An angle chip reads a small magnet that turns with a motor's shaft. This part joins the magnet to the shaft. Distances run rearwards from the step at the end of the 5 mm journal.

- Shaft tail: 3.03 mm in diameter, 1.9 mm long.
- Magnet: disc, 6 × 2 mm, magnetised across and bonded in.
- Chip face at 5 mm. The magnet's face must stand 1 mm from it and turn true to the axis.
- A bearing ends 0.3 mm ahead of the step; only its 7.6 mm inner ring turns.
- From 0.8 mm on, the part turns inside a fixed 8.2 mm hole.
- The magnet's field must not be drawn aside.
- Speed up to 2,500 rpm; no outside load.
- Needed: 2,000 a year.

Steel would lead the field round the chip, so the holder is of brass, which is non-magnetic and turns cleanly. C360 bar suits a part this small at 2,000 a year.

The length is 4 mm, from the shaft's step to the magnet's face, and leaves 1 mm to the chip. Half of it is a 3 mm bore, a 0.03 mm press on the tail, with a 0.2 mm chamfer to start it. The tail is 1.9 mm long, so it ends 0.1 mm short of the magnet.

The other half is a pocket 6.1 mm wide and 2 deep, with 0.05 mm a side for adhesive. Pocket and bore are cut in one chucking, so the magnet runs true.

An outside diameter of 7.6 mm leaves a 0.75 mm wall round the magnet and 0.3 mm of air in the fixed hole.

CAD program (CadQuery, mm):

```python
"""Magnet holder."""

import cadquery as cq

HOLDER_D, HOLDER_BORE, HOLDER_L = 7.6, 3, 4
SENSOR_MAGNET_D, SENSOR_MAGNET_T, GLUE_PLAY = 6, 2, 0.1

result = (
    cq.Workplane("XY")
    .circle(HOLDER_D / 2)
    .circle(HOLDER_BORE / 2)
    .extrude(HOLDER_L)
    .cut(
        cq.Workplane("XY", origin=(0, 0, HOLDER_L))
        .circle((SENSOR_MAGNET_D + GLUE_PLAY) / 2)
        .extrude(-SENSOR_MAGNET_T)
    )
    .faces("<Z")
    .edges(cq.selectors.RadiusNthSelector(0))
    .chamfer(0.2)
)
```
